The roll frame of a drone's camera gimbal needs a front cross-member that hangs on the roll bearing's M3 screw. From that screw (y sideways, z up), the frame's bottom plate lies at z = -24.5 and its two top plates at z = -2.5, from 20 mm outward on each side. All have slots for 8 mm tabs at y = ±38 and ±62. The frame and camera pull down on the screw with up to 31 N, shared by both sides out to y = ±77. The servo's rod pushes with up to 38 N on a swivel pin of 2.97 mm at (28, -7.5), which must turn without shake. A fixed plate stands 1 mm behind. 1,000 a year.

The screw sits above the top plates, so the beam needs a hump in its middle. I rout it as one flat piece from 2 mm phenolic laminate.

Between the plates it is 22 mm deep and 142 mm long. A rounded peak rises to 7 mm above the screw and leaves over 5 mm of material round the 3.2 mm hole. Where the peak ends, 15.5 N x 64 mm bends a section of 2 x 22 mm, which gives 6 MPa.

Further out the bending falls, so a 30 x 10 mm window lightens each side; it starts 5.5 mm beyond the swivel's hole. The stress is highest at the window: the two 6 mm strips left there share the 15.5 N, and 7.75 N x 15 mm bends each to 10 MPa, with 2 MPa more from the bending of the whole beam. If the far end is held against the rod's full push, 38 N x 28 / 77 adds 14 N on that side and the 12 MPa become 23 MPa, where the laminate bears about 100 MPa. The swivel's hole is reamed to 3.0 mm, because any play there would show as camera shake. Four tabs above and four below lock the beam between the plates, with relieved roots so that they seat fully.

CAD program (OpenSCAD, mm):

```openscad
// Front beam. Origin on the axis of the roll bearing's screw, at the rear face; x runs sideways (the brief's y), y up (its z) and z forward.

$fn = 96;
eps = 0.01;

M3_CLEAR = 3.2;
SHEET = 2;
TAB = 8;
RELIEF = 1.6;
ROLL_STOPPER = [28, -7.5];
BEAM_HALF = 71;
BEAM_TABS = [38, 62];
BEAM_PEAK = 7;
PEAK_HALF = 13;  // half width of the peak's foot
FRAME_TOP = -2.5;  // underside of the top plates
FRAME_GAP = 22;
FRAME_LOW = FRAME_TOP - FRAME_GAP;
STOPPER_HOLE = 3;

// The peak that carries the pivot screw, rounded at its tip.
module peak() {
    tip = 1.4 * BEAM_PEAK;
    slope = atan((tip - FRAME_TOP) / PEAK_HALF);
    hull() {
        translate([0, tip - BEAM_PEAK / cos(slope)])
            circle(BEAM_PEAK);
        translate([-PEAK_HALF, FRAME_TOP - 1])
            square([2 * PEAK_HALF, 1]);
    }
}

// The beam without its tabs, with fillets at the foot of the peak.
module rounded_outline() {
    offset(r = -3) offset(delta = 3) {
        translate([-BEAM_HALF, FRAME_LOW])
            square([2 * BEAM_HALF, FRAME_GAP]);
        peak();
    }
}

module at_tabs() {
    for (s = [-1, 1], x = BEAM_TABS, y = [FRAME_TOP, FRAME_LOW])
        translate([s * x, y])
            children();
}

// A cross beam of the roll frame, with a peak that carries the pivot screw.
module beam_outline() {
    difference() {
        union() {
            rounded_outline();
            at_tabs()
                square([TAB, 2 * SHEET], center = true);
        }
        circle(d = M3_CLEAR);

        // Reliefs at the roots of the tabs
        at_tabs()
            for (s = [-1, 1])
                translate([s * (TAB + RELIEF) / 2, 0])
                    circle(d = RELIEF);

        // Windows
        for (s = [-1, 1])
            translate([s * (BEAM_TABS[0] + BEAM_TABS[1]) / 2, FRAME_TOP - FRAME_GAP / 2])
                offset(r = 3)
                    square([30 - 2 * 3, 10 - 2 * 3], center = true);
    }
}

difference() {
    linear_extrude(SHEET)
        beam_outline();
    translate([ROLL_STOPPER[0], ROLL_STOPPER[1], -eps])
        cylinder(d = STOPPER_HOLE, h = SHEET + 2 * eps);
}
```
